- Job: in a screw terminal, it is drawn up by the screw and squeezes a wire against a fixed bar above it.
- Datum: the screw's axis, and the face the wire lies on, with the clamp open.
- The bar is 2.6 wide and 0.8 thick, its underside 2.8 above the datum. Shut, the yoke must come within 0.1 of it.
- M3 screw, pushing on the bar's top with 1,000 N.
- Wire gauges: 2.8 wide x 2.4 high, and 2.7 round.
- The wire comes in through a throat 3.0 wide and 2.8 high, centred on the axis, its sill level with the datum.
- It slides in a plastic pocket 5.1 long and 4.9 wide, whose floor is 0.85 below the datum. On the wire's side, from 1.1 outward of the axis, the pocket runs deeper, to at least 3.2 below the datum.
- With the clamp shut, a seat leaves 6.0 above the wire face.
- A wire must not slip in underneath a raised yoke.
- 600,000 a year.

A cage folded from 0.8 mm steel is 4.7 mm wide outside and leaves 3.1 mm inside, enough for the M3 shank and both gauges.

One lip would hold only 1.6 turns of thread. Two lips, tapped together after folding, hold 3.2. Across π x 3 x 1.6 = 15 mm², three quarters of it metal, 1,000 N shears at about 90 MPa. The lower lip's tongue rests in a window of the far wall, so the lip cannot bend up. The tongue is straight and could slide out sideways, but the screw through both lips ties the walls together.

The floor works hardest. Under a round wire it sees about 1,000 x 3.1 / 8 over 3.55 x 0.8² / 6, or 1,000 MPa at its surface. Soft DC01 would fold, so the yoke is case-hardened, then zinc plated and baked at once, as hydrogen from the plating can crack hard steel under load. This is the point to test.

A 2 mm wide tail reaches 2.8 mm below the wire face, as far as the yoke rises, and bars the way underneath. In the 3 mm throat it leaves 0.5 mm open at each side, and about 0.6 mm at one side when the yoke lies against the pocket's wall, so a wire of 0.6 mm or less can still slip past, and needs a ferrule. The top is 5.8 mm up, 0.2 mm below the seat when shut.

The part in CadQuery (millimetres):

```python
"""Yoke. A folded cage with two lips tapped together; the lower one locks in the far wall. Z is the screw's axis, from the floor's upper face."""

import cadquery as cq

THREAD = 3
BAR_T = 0.8
YOKE_L, YOKE_W, YOKE_T, YOKE_R, YOKE_ROOM, LIP_GAP = 4.8, 4.7, 0.8, 0.4, 3.7, 0.5
TONGUE_W, LOCK_W, LOCK_PLAY = 2.4, 2.6, 0.05  # the lower lip's tongue, and its window in the far wall
TAIL_W, TAIL_L, RELIEF_X, RELIEF_Y = 2, 2.8, 1.15, 0.6


def block(x, y, z, origin, centered=(True, False, False)):
    """A box that starts at the origin given, centred on it only along the axes marked."""
    return cq.Workplane("XY", origin=origin).box(x, y, z, centered=centered)


# The floor is plain, and only the bar is serrated
t, r, out = YOKE_T, YOKE_R, YOKE_W / 2
low, high, end, shoulder = YOKE_ROOM, YOKE_ROOM + t + LIP_GAP, YOKE_L / 2, out - t - LOCK_PLAY

yoke = (
    cq.Workplane("YZ")
    .polyline([
        (shoulder, low), (shoulder, low + t), (-out, low + t), (-out, -t), (out, -t), (out, high + t),
        (-out, high + t), (-out, high), (out - t, high), (out - t, 0), (t - out, 0), (t - out, low),
    ])
    .close()
    .extrude(end, both=True)
)
# inside of the bends, then outside; the upper lip's free end stays sharp
yoke = yoke.edges("|X").filter(lambda e: abs(abs(e.Center().y) - (out - t)) < 0.01).fillet(r)
yoke = (
    yoke.edges("|X")
    .filter(lambda e: abs(e.Center().y) > out - 0.01 and (e.Center().y > 0 or e.Center().z < high - 0.01))
    .fillet(r + t)
)

yoke = (
    yoke
    .cut(block(LOCK_W, out - shoulder, t + 2 * LOCK_PLAY, (0, shoulder, low - LOCK_PLAY)))
    .cut(block(t, out, high + t - low, (0, 0, low)))  # relief from the window through the bend
    .union(block(TONGUE_W, out - shoulder, t, (0, shoulder, low)))
    .cut(block(end - RELIEF_X, YOKE_W, RELIEF_Y + t, (RELIEF_X, 0, -t), centered=(False, True, False)))
)

# the tail bars the way under the raised yoke
tail = (
    cq.Workplane("XZ")
    .polyline([(0, 0), (0, -t), (end - t, -t), (end - t, -TAIL_L), (end, -TAIL_L), (end, 0)])
    .close()
    .extrude(TAIL_W / 2, both=True)
    .edges(cq.selectors.NearestToPointSelector((end - t, 0, -t)))
    .fillet(r)
    .edges("|Y and >Z and >X")
    .fillet(r + t)
)

# 3.2 turns of hardened thread
thread = cq.Workplane("XY", origin=(0, 0, BAR_T)).circle(THREAD / 2).extrude(high + t - BAR_T)

result = yoke.union(tail).cut(thread)
```
